- Job: stiffen a transfer cart's chassis beside a running-gear pivot, leading the pivot's load into the frame.
- Datum: y from the cart's centreline, z from the top of the base plate.
- Meets the base plate (z = 0), an upright web whose outer face is at y = 195, and a deck whose underside is at z = 184 and whose edge is at y = 250.
- Load: 7 kN upward per pivot, shared by two ribs. At the rear nearly all of it enters the base through a bearing block centred at y = 368.5; at the front up to half enters at y = 393.5, through a block that ends at y = 403.5.
- Room: a swinging arm crosses above the rib. At the rear it fills y = 305 to 330 and dips to z = 42, at the front y = 335 to 355 and z = 40.
- A 4 mm hose at z = 72 and a 5 mm cable at z = 112 pass through, both at y = 228.
- Indoors, dry. 240 a year.

The load sits far out, but the swinging arm leaves only about 40 mm of height there. So the rib is full height at the web and drops to a low toe that runs under the arm to y = 410, past the outer block.

It is laser-cut from 8 mm S355 and welded. The toe is 36 mm high. At the rear the outer block puts 3.5 kN on each rib, 60 mm beyond the weakest section, in the knee: 210 N m over 8 x 37²/6 = 1,825 mm³ gives 115 MPa, with no help from the base plate. A 30 mm radius eases the knee where toe meets slope, and still clears the arm by over 3 mm.

An upright slot of 70 x 24 mm passes the hose and cable, where the rib is deep. The two corners at the web are cut off by 8 mm, clear of the welds that run along the web.

The model, in CadQuery:

```python
"""Pivot rib. Leads a pivot's load into web and deck; its toe passes under the swinging arm.

Drawn flat: x here is the brief's y, y is the brief's z, and the thickness is centred on z = 0. BASE_Z, DECK_Z and RIB_SLOT_Z
count from the ground; FLOOR_Z is the top of the base plate, 38 above it.
"""

import cadquery as cq

BASE_Z = 30
BASE_T = 8
FLOOR_Z = BASE_Z + BASE_T
DECK_Z = 230
DECK_T = 8
DECK_Y = 250
WEB_T = 5
WEB_Y = 190
WEB_H = DECK_Z - DECK_T - FLOOR_Z
PIVOT_RIB_T = 8
PIVOT_RIB_TOE = 36
PIVOT_RIB_KNEE = 295
PIVOT_RIB_TIP = 410
SNIPE = 8
RIB_SLOT_Y, RIB_SLOT_Z, RIB_SLOT = 228, 130, (70, 24)  # for hoses and cables


root, tip = WEB_Y + WEB_T, PIVOT_RIB_TIP
rib = (
    cq.Workplane("XY")
    .polyline([(root + SNIPE, 0), (tip, 0), (tip, SNIPE), (tip - 50, PIVOT_RIB_TOE), (PIVOT_RIB_KNEE, PIVOT_RIB_TOE),
               (DECK_Y - 4, WEB_H), (root + SNIPE, WEB_H), (root, WEB_H - SNIPE), (root, SNIPE)])
    .close()
    .pushPoints([(RIB_SLOT_Y, RIB_SLOT_Z - FLOOR_Z)])
    .slot2D(*RIB_SLOT, angle=90)
    .extrude(PIVOT_RIB_T / 2, both=True)
    .edges(cq.selectors.NearestToPointSelector((tip - 50, PIVOT_RIB_TOE, 0)))
    .fillet(20)
    .edges(cq.selectors.NearestToPointSelector((PIVOT_RIB_KNEE, PIVOT_RIB_TOE, 0)))
    .fillet(30)
)

result = rib
```
